A pin feeder stands partly on a machine's base plate and partly out in front of it. Two of these supports, one under each side, carry its deck.

Datum: y rearward from the plate's front edge, z from the plate's top, x from the support's own screw line.
- Plate: M5 threads at y 36 and 161, reached from above, through the deck.
- Deck: underside at z 50, from y -193 to 406; one more M5 screw into the support at y -139.
- Front plate: against y -193, with M4 screws at z 12 and 38.
- Room: 10 mm outward of the screw line, and 8 mm toward the feeder's middle, where a screw head hangs under the deck.

The hopper in front weighs about 10 kg and vibrates. Someone may lean on it while filling, so allow 100 N at the front end of each support. It shows from outside. 50 a year.

With a fixed height of 50 and plain screw positions, flat bar on edge does the job. I saw it from 10 x 50 aluminium, 599 long, and drill it, with no milling of the long faces. Black anodising suits the part that shows.

It stands 193 mm out of the plate. With 100 N at the front end it sinks 0.03 mm, and the stress is 19,300 / 4,167 = 4.6 MPa. So stiffness doesn't decide the thickness; the screws do. A 5.5 hole down through the bar leaves 2.25 mm on each side.

Two such holes let long M5 screws clamp deck and bar to the plate together. In front there is no plate below, so the third deck screw gets its own M5 thread, 12 deep. The front end has two M4 threads, 10 deep.

CAD program (FreeCAD, mm):

```python
"""Feeder bar. Here y runs rearward from the bar's own front end, 193 in front of the plate's front edge.
The FEEDER sizes in y are counted from the machine's middle, 586 behind that edge."""

import FreeCAD as App
import Part
from FreeCAD import Vector

DOWN = Vector(0, 0, -1)
AFT = Vector(0, 1, 0)

PITCH = {2: 0.4, 2.5: 0.45, 3: 0.5, 4: 0.7, 5: 0.8, 6: 1, 8: 1.25, 10: 1.5, 12: 1.75, 24: 3}
TAP_DRILL = {2: 1.6, 2.5: 2.05, 3: 2.5, 4: 3.3, 5: 4.2, 6: 5, 8: 6.8, 10: 8.5, 12: 10.2, 24: 21}
CLEARANCE = {2: 2.4, 3: 3.4, 4: 4.5, 5: 5.5, 6: 6.6, 8: 9, 10: 11, 12: 13.5}
FEEDER_Y = (-779, -180)
FEEDER_BAR = (10, 50)
FEEDER_BOLTS, FEEDER_DECK_SCREW, FEEDER_FRONT_SCREWS = (-550, -425), -725, (12, 38)


def drill(shape, d, points, way, depth):
    return shape.cut([Part.makeCylinder(d / 2, depth, point, way) for point in points])


def tap(shape, m, points, way, depth):
    """A blind thread, drilled three pitches deeper."""
    shape = drill(shape, TAP_DRILL[m], points, way, depth + 3 * PITCH[m])
    return drill(shape, m, points, way, depth)


def clear(shape, m, points, way, depth):
    """A clearance hole."""
    return drill(shape, CLEARANCE[m], points, way, depth)


def span(sizes):
    return sizes[1] - sizes[0]


(t, height), front = FEEDER_BAR, FEEDER_Y[0]
bar = Part.makeBox(t, span(FEEDER_Y), height, Vector(-t / 2, 0, 0))
bar = clear(bar, 5, [Vector(0, y - front, height) for y in FEEDER_BOLTS], DOWN, height)
bar = tap(bar, 5, [Vector(0, FEEDER_DECK_SCREW - front, height)], DOWN, 12)
bar = tap(bar, 4, [Vector(0, 0, z) for z in FEEDER_FRONT_SCREWS], AFT, 10)

result = bar
Part.show(result)
```
